Background: a slow, greased worm gear lifts a patient's arm. The worm comes as a bought sleeve, and this shaft drives it.

Measured from the worm's middle, gear end positive:
- Worm sleeve: 10.02 mm bore, from -25.5 to 24, driven by a 3 mm cross pin at 19.5
- Bearings, 10 mm bore and 8 wide, touch the sleeve's ends; they take the worm's 1.5 kN thrust straight from it
- Spur gear: 8 mm bore, 14 long, starts at 37, held by an M4 set screw in its outer half
- A cover closes the far end at -34

Torque is 3.1 N·m at most, at 18 rpm. The wheel pushes the worm sideways with about 600 N, and its thrust acts 10.5 mm off the axis. 150 a year.

Because the sleeve passes its thrust directly to the bearings, the shaft needs no shoulder for it. It can be one plain diameter from end to end of sleeve and bearings: 10.006 mm, ground in one pass over 70 mm. That is a light press in the bearings, while the worm still slips on.

Over 57.5 mm between bearing centres, the side force and the off-axis thrust together bend it with about 16 N·m. Even without help from the sleeve that is about 160 MPa, within what C45 bears.

A reamed hole at 19.5 holds the cross pin, which sees about 44 MPa in shear. At 37 the shaft steps down to 8 mm, and the spur gear stops against that shoulder. A flat 1 mm deep under the set screw carries the torque and keeps the screw's burr away from the gear's bore. The far end stops at -33, 1 mm short of the cover.

The part in CadQuery (millimetres):

```python
"""Worm shaft. z points to the spur gear. It carries torque and bending, but no thrust: the worm's hubs bear straight on the bearings' inner rings."""

import cadquery as cq

SPUR_WIDTH = 7
SPUR_BORE = 8
WORM_NEAR = -32
WORM_FAR = 34
WORM_PIN = 3
WORM_PIN_Y = -19.5
WORM_PRESS = 0.006
SPUR_FLAT = 1
MOTOR_PLATE_THICK = 4
SPUR_Y = WORM_NEAR - MOTOR_PLATE_THICK - 1
DOWEL_FIT = 0.02
BEARING_7000 = (10, 15.1, 26, 8)

seat_r, end_r, tail, gear = (BEARING_7000[0] + WORM_PRESS) / 2, SPUR_BORE / 2 - 0.01, 1 - WORM_FAR, -SPUR_Y  # k6 in the bearings; the gear slips on
end = gear + 2 * SPUR_WIDTH

part = (
    cq.Workplane("XZ")
    .polyline([(0, tail), (seat_r - 0.5, tail), (seat_r, tail + 0.5), (seat_r, gear - 0.4), (seat_r - 0.4, gear), (end_r, gear), (end_r, end - 0.5),
               (end_r - 0.5, end), (0, end)])
    .close()
    .revolve(360, (0, 0, 0), (0, 1, 0))
)

pin_hole = (
    cq.Workplane("YZ", origin=(0, 0, -WORM_PIN_Y))
    .circle((WORM_PIN - DOWEL_FIT) / 2)
    .extrude(2 * seat_r, both=True)
)
part = part.cut(pin_hole)

flat = (
    cq.Workplane("XY", origin=(SPUR_BORE / 2 - SPUR_FLAT, 0, gear + SPUR_WIDTH))
    .box(SPUR_BORE, 2 * SPUR_BORE, SPUR_WIDTH, centered=(False, True, False))
)
part = part.cut(flat)  # flat for the set screw

result = part
```
